- A robot backs up to a wall in its station, and this part passes water into the robot's tank without dripping.
- Wall: 2.5 mm thick, with a 7 mm hole. Datum: the hole's axis, z = 0 on the wall's front face, z towards the robot.
- Robot's valve: a 4.6 mm throat at z 18.2, behind a funnel that opens to 11.2 mm. Its axis is tilted 5 degrees to the hole's, and it may arrive 2 mm off.
- Supply: the end of a 5 mm hose lies at z −8, behind the wall.
- Water up to 60 °C; several dockings a day.
- It has to be fitted by hand from the front, without tools.
- Yearly need: 60,000.

Something has to give when the robot arrives tilted and off line, and a soft spout does that without springs or a sliding mount. Silicone stands the 60 °C water and stays flexible. It is compression moulded in one piece.

The spout stands 21.5 mm out of the wall and tapers to a 3.4 mm tip. In an 11.2 mm funnel that tip may be 3.9 mm off and still be caught, about twice what is asked. At the throat the spout is 4.9 mm across, so it is squeezed by 0.15 mm all round and seals there.

To hold it, a groove 7.1 mm across and 2.55 mm long sits in the wall. In front is an 11 mm flange, and behind an 8.2 mm barb with a slope that lets it be pushed through the 7 mm hole. The tail runs back over the hose's end, and from there the bore narrows from 3.0 to 2.2 mm at the tip.

A tail that stopped at z −8 would only meet the hose end to end, since a 5 mm hose doesn't go into a 3.0 mm bore. Water would leak behind the wall, where the station's mains heater stands. So the tail runs on to z −14, 6.4 mm across from z −5, with a socket 4.3 mm wide and 6 mm deep that grips the hose. With the hose in it the tail swells to 6.9 mm, and still passes the 7 mm hole. The hose is about 62 mm long and the straight way from the station's valve to the hole takes 61 mm, so it can't be drawn out to the front. It is pushed into the socket first, goes in through the hole from the front with the spout, and its other end is then pushed onto the station's valve.

CAD program (CadQuery, mm):

```python
"""Spout."""

import cadquery as cq

# the (r, z) profile, turned about the z axis
# a socket in the tail grips the 5 mm hose, whose end lies at z = -8
profile = [
    (1.5, -8), (2.15, -8), (2.15, -14), (3.2, -14), (3.2, -5),
    (4.1, -2.55), (3.55, -2.55), (3.55, 0), (5.5, 0), (5.5, 2),
    (3.2, 2), (2.45, 18.3), (1.7, 21.5), (1.1, 21.5),
]

result = (
    cq.Workplane("XZ")
    .polyline(profile)
    .close()
    .revolve(360, (0, 0, 0), (0, 1, 0))
)
```
